Two belt drives, one on each side of a gantry, must turn together so that the bridge stays square. This part links them.

- The two drive shafts are 10 mm in diameter and in line. Their ends face each other 472 mm apart, 24 mm above the bench.
- A jaw coupling at each end: 30 mm in diameter, 35 mm long, clamp hubs 11.5 mm long with a 10 mm bore, and 12 mm between the hubs' inner faces.
- Torque: up to 2.3 N m, if one side has to pass on the whole stall thrust. Speed 300 rpm.
- Belt pitch radius 12.7 mm. This part's own twist should let one side lag by no more than 0.1 mm at that torque.
- It must come out without moving either drive.
- Dry room, exposed to hands. 300 a year.

Stiffness decides the diameter. At 10 mm throughout, 2.3 N m would make one side lag by about 0.16 mm at the belt. Twist falls with the fourth power of diameter, so a 12 mm bar brings it to about 0.08 mm.

The couplings have 10 mm bores, so each end is turned down to a seat of 9.98 mm. The shaft is 448 mm long: 472 mm less the 12 mm inside each coupling.

The seats are 25 mm long, although a hub grips only 11.5 mm. That lets a loosened hub slide back 12 mm along its seat, until its jaws are clear of the other half. With both hubs back, the shaft comes out sideways between the drives.

Bright C45 bar needs turning only at its ends. The finished shaft is blackened against handling, and its ends are chamfered 0.5 mm to lead the hubs on. There are no keys or flats, because clamp hubs allow any angle when the bridge is squared.

The model, in build123d:

```python
"""Cross shaft."""

from types import SimpleNamespace as Sizes
from build123d import *

LEAD_IN = 0.5
COUPLING = Sizes(d=30, length=35, hub=11.5, core=14, eye=11, slit=1, screw_x=9.5, seat=3.5)
SPAN = 600
SHAFT_END = 64
CROSS_SHAFT = Sizes(d=12, length=SPAN - 2 * (SHAFT_END + COUPLING.length - 2 * COUPLING.hub), seat=9.98, seat_l=25)

with BuildPart() as shaft:
    Cylinder(CROSS_SHAFT.seat / 2, CROSS_SHAFT.length)
    chamfer(shaft.edges().filter_by(GeomType.CIRCLE), LEAD_IN)
    Cylinder(CROSS_SHAFT.d / 2, CROSS_SHAFT.length - 2 * CROSS_SHAFT.seat_l)

result = shaft.part
```
